Your part holds a quick-change spray nozzle against 310 bar. All lengths run from the mouth.

The nozzle has the standard 1/4 inch plug: 11.61 mm, with a 9.40 mm locking groove. The standard asks for a bore of 11.90 to 11.95 mm, 17.6 to 17.7 mm deep, a seal groove at its floor 14.0 to 14.7 mm in diameter and 2.7 to 2.8 mm wide, and lock balls centred at 5.8 mm.

A sleeve slides outside. Its 17.6 mm land covers the balls from 4.5 to 6.8 mm and must stop after 3.7 mm of pull. Behind the land it is bored 21.4 mm, and it ends at 16.8 mm. A return spring, 18.4 mm inside and 20.4 mm outside, reaches from the land to 16.6 mm. A snap ring of 1.4 mm wire for a 17.5 mm shaft keeps the sleeve on at 2.7 mm.

The back screws onto a G1/4 spigot, 11 mm long, up to its shoulder at 30.7 mm. At the spigot's root an 11 × 1.5 O-ring sits in a relief 11.3 mm in diameter and 2 mm wide. Annual need: 20,000.

Pressure on the bore pushes the nozzle out with 31 × 112 = 3.5 kN. Six 4 mm balls share it, about 580 N each. Their 4.1 mm holes end in spherical seats, and the lip left there keeps the balls from falling in when no nozzle is fitted.

Nearly everything is round, so the socket is turned from brass C360 bar; only flats and ball seats are milled. The outside follows the sleeve. It is 17.5 mm under the land, then steps up to 18 mm, which stops the sleeve after 3.7 mm and centres the spring. A 21.2 mm collar carries the spring's end and closes the sleeve's skirt.

Over most of the seal groove the wall is 1.75 mm, which works at 31 × 14.5 / 3.5 = 128 MPa.

At the back, a 20 mm hexagon surrounds the thread. A recess before the thread squeezes the O-ring, so the joint needs no compound. A relief at the thread's inner end lets the tool run out.

The part in OpenSCAD (millimetres):

```openscad
// Socket.

$fn = 96;
eps = 0.01;

PIVOT_Z = 54.5;
PULL = 3.7; // sleeve stroke
LEG_THREAD = [13.16, 1.337]; // G1/4 pipe thread
SQUEEZED = 1.2;
LEG_L = 23.8;
RELIEF_D = 11.3;
RELIEF_W = 2;
NUT_GLAND_D = RELIEF_D + 2 * SQUEEZED;
GLAND_LEAD = 0.2;
SOCKET_BORE = 11.92;
SOCKET_DEPTH = 17.65;
GLAND_D = 14.5;
GLAND_W = 2.75;
BALL_Z = 5.8;
SOCKET_L = PIVOT_Z - LEG_L;
WAIST_D = 17;
NUT_AF = 20;
NUT_D = 21.5;
NUT_L = 7.3;
BALLS = 6;
BALL_D = 4;
BALL_HOLE = 4.1;
BALL_SEAT_AT = 6.7; // each hole ends in a sphere about this radius, which leaves a lip all round
CAGE_D = 17.5;
PILOT_D = 18;
SEAT_D = 21.2;
SEAT_Z = 16.6;
COLLAR_Z = 16.9;
COLLAR_RISE = 0.6; // the spring's seat has a shallow cone on its back
RING_WIRE = 1.4;
RING_Z = 2.7;
RING_SUNK = 0.4;
RING_GROOVE_W = 1.5;
OUTLET_D = 8.5;
NUT_DEPTH = 12;
NUT_RELIEF_D = 13.5;
LAND_D = CAGE_D + 0.1;
LAND_END = 6.8;

SOCKET_CAGE = [
    [CAGE_D / 2 - 0.5, 0],
    [CAGE_D / 2, 0.5],
    [CAGE_D / 2, LAND_END + PULL - (LAND_D - CAGE_D) / 2],
    [PILOT_D / 2, LAND_END + PULL + (PILOT_D - LAND_D) / 2],
    [PILOT_D / 2, SEAT_Z],
    [SEAT_D / 2, SEAT_Z]
];
SOCKET_WAIST = [
    [SEAT_D / 2, COLLAR_Z],
    [WAIST_D / 2, COLLAR_Z + COLLAR_RISE],
    [WAIST_D / 2, SOCKET_L - NUT_L - 0.4],
    [WAIST_D / 2 + 0.4, SOCKET_L - NUT_L]
];
SOCKET_NUT = [
    [NUT_D / 2, SOCKET_L - NUT_L],
    [NUT_D / 2, SOCKET_L - 0.8],
    [NUT_D / 2 - 1, SOCKET_L]
];
NUT_GLAND = [
    [NUT_GLAND_D / 2 + GLAND_LEAD, SOCKET_L],
    [NUT_GLAND_D / 2, SOCKET_L - GLAND_LEAD / tan(30)],
    [NUT_GLAND_D / 2, SOCKET_L - RELIEF_W],
    [LEG_THREAD[0] / 2, SOCKET_L - RELIEF_W - (NUT_GLAND_D - LEG_THREAD[0]) / 2]
];
SOCKET_MOUTH = [
    [OUTLET_D / 2, SOCKET_DEPTH],
    [SOCKET_BORE / 2, SOCKET_DEPTH],
    [SOCKET_BORE / 2, 0.5],
    [SOCKET_BORE / 2 + 0.5, 0]
];

floor_z = SOCKET_L - NUT_DEPTH;

module profile() {
    difference() {
        polygon(concat(
            SOCKET_CAGE, SOCKET_WAIST, SOCKET_NUT, NUT_GLAND,
            [[LEG_THREAD[0] / 2, floor_z], [OUTLET_D / 2, floor_z]],
            SOCKET_MOUTH
        ));

        // thread relief
        translate([LEG_THREAD[0] / 2 - eps, floor_z])
            square([(NUT_RELIEF_D - LEG_THREAD[0]) / 2 + eps, RELIEF_W]);

        // O-ring groove
        translate([SOCKET_BORE / 2 - eps, SOCKET_DEPTH - GLAND_W])
            square([(GLAND_D - SOCKET_BORE) / 2 + eps, GLAND_W]);

        // snap ring groove
        translate([CAGE_D / 2 - RING_SUNK, RING_Z - RING_WIRE / 2])
            square([RING_WIRE, RING_GROOVE_W]);
    }
}

// spanner flats
module flats() {
    translate([0, 0, SOCKET_L - NUT_L - eps])
        linear_extrude(NUT_L + 2 * eps)
            difference() {
                circle(r = NUT_D);
                circle(d = NUT_AF / cos(30), $fn = 6);
            }
}

// a ball's hole, with its rounded seat at the origin
module hole() {
    r = BALL_D / 2;
    rotate([0, 90, 0])
        rotate_extrude()
            polygon(concat(
                [[0, 0]],
                [for (a = [0 : 3.75 : 90]) [BALL_HOLE / 2 - r + r * sin(a), r - r * cos(a)]],
                [[BALL_HOLE / 2, BALL_D + 1], [0, BALL_D + 1]]
            ));
}

// the balls' holes and seats
module holes() {
    for (i = [0 : BALLS - 1])
        rotate([0, 0, i * 360 / BALLS])
            translate([BALL_SEAT_AT - BALL_D / 2, 0, BALL_Z])
                hole();
}

module socket() {
    difference() {
        rotate_extrude() profile();
        flats();
        holes();
    }
}

socket();
```
